The rear end of each 8 mm cylinder in a small slide needs a plug that holds air and can be taken out for service. Distances run from the body's rear face.

- Bore: 9 mm mouth, 3.2 deep, then a 30° lead-in to 8 mm.
- Held by a bought circlip, 0.8 thick, in a groove from 1.3 to 2.2 mm. The plug must yield inwards a little while the ring snaps in.
- Sealed by a bought O-ring, 6 mm inside, 1.2 mm cord.
- The air inlet begins at 23.6 mm and must stay open. The piston comes no closer than 27 mm.
- Proof pressure 1.05 MPa, which is 53 N on the plug.
- -10 to 60 °C, grease.
- 12,000 a year, at the lowest cost that seals reliably.

At 12,000 a year and 53 N, a moulded acetal plug costs less than a turned metal one and is strong enough.

An 8.8 mm flange bears on the circlip. Its 30° shoulder stops 0.25 mm short of the lead-in, and this is the travel that lets the ring snap in. Air then holds the plug out against the ring.

The O-ring groove is 6.1 mm in diameter and 1.6 mm wide. It squeezes the 1.2 mm cord by 0.25 mm, about 21%. A mould could form this groove only with slides, whose parting line would cross the seal, so it is turned afterwards. The mould then parts simply at the flange's edge.

A recess from the rear, 3.3 mm wide and 5.8 mm deep, leaves 1.4 mm of wall under the groove and 1.5 mm at the end, which limits sink marks. The gate sits in the middle of the nose. The plug ends at 9.4 mm, so nothing touches the gate mark.

The part in build123d (millimetres):

```python
"""Head cap. The O-ring groove is turned into the moulding, so that no parting line crosses the seal.
z runs into the bore from the flange's outer face, which lies 2.1 mm inside the body's rear face when the cap bears on its ring."""

import math
from build123d import *

BORE_MOUTH = 9
REAR_MOUTH_L = 3.2
SEAL_LEAD = 30
RING_GROOVE_W = 0.9
REAR_RING_X = 2.2
ORING_GROOVE_D = 6.1
ORING_GROOVE_W = 1.6
CAP_D, CAP_L, CAP_FLANGE_D, CAP_NOSE_D, CAP_NOSE_L, CAP_GROOVE_AT = 7.8, 7.3, 8.8, 6.8, 2.6, 2.2
CAP_RECESS_D, CAP_RECESS_L, CAP_FILLET, DRAFT = 3.3, 5.8, 0.4, 1
CAP_GROOVE_R = 0.5  # roots of the O-ring groove
RING_T = 0.8
RING_SLACK = RING_GROOVE_W - RING_T
END_PLAY = 0.25  # the cap sinks this far to let its ring in; the air holds it out against the ring
CAP_X = REAR_RING_X - RING_SLACK
CAP_FLANGE_L = REAR_MOUTH_L - CAP_X - END_PLAY
ON_FLOOR = (Align.CENTER, Align.CENTER, Align.MIN)


def tan(degrees):
    return math.tan(math.radians(degrees))


def corners(sketch, points):
    return [sketch.vertices().sort_by_distance((*p, 0))[0] for p in points]


def seat_cone(flange_d, spigot_d):
    """(radius, depth past the end of the bore's mouth) of a shoulder that lies on the bore's lead-in."""
    return [(d / 2, (BORE_MOUTH - d) / 2 / tan(SEAL_LEAD)) for d in (flange_d, spigot_d)]


def cap_outline():
    """(radius, z) of the head cap's outside as moulded, from the flange to the nose."""
    nose = CAP_L - CAP_NOSE_L
    shoulder = [(radius, CAP_FLANGE_L + depth) for radius, depth in seat_cone(CAP_FLANGE_D, CAP_D)]
    return [(CAP_FLANGE_D / 2, 0), *shoulder, (CAP_D / 2, nose), (CAP_NOSE_D / 2, nose), (CAP_NOSE_D / 2 - CAP_NOSE_L * tan(DRAFT), CAP_L)]


def cap_recess():
    with BuildPart() as recess:
        Cone(CAP_RECESS_D / 2, CAP_RECESS_D / 2 - CAP_RECESS_L * tan(DRAFT), CAP_RECESS_L, align=ON_FLOOR)
        fillet(recess.edges().sort_by(Axis.Z)[-1], CAP_FILLET)
    return recess.part


def cap_moulding():
    with BuildPart() as moulding:
        with BuildSketch(Plane.XZ) as half:
            Polygon((0, 0), *cap_outline(), (0, CAP_L), align=None)
            fillet(corners(half, [(CAP_NOSE_D / 2, CAP_L - CAP_NOSE_L)]), CAP_FILLET)
        revolve(axis=Axis.Z)
        add(cap_recess(), mode=Mode.SUBTRACT)
    return moulding.part


with BuildPart() as cap:
    add(cap_moulding())
    with BuildSketch(Plane.XZ):
        with Locations((ORING_GROOVE_D / 2, CAP_GROOVE_AT)):
            RectangleRounded(CAP_D - ORING_GROOVE_D, ORING_GROOVE_W, CAP_GROOVE_R, align=(Align.MIN, Align.MIN))
    revolve(axis=Axis.Z, mode=Mode.SUBTRACT)

result = cap.part
```
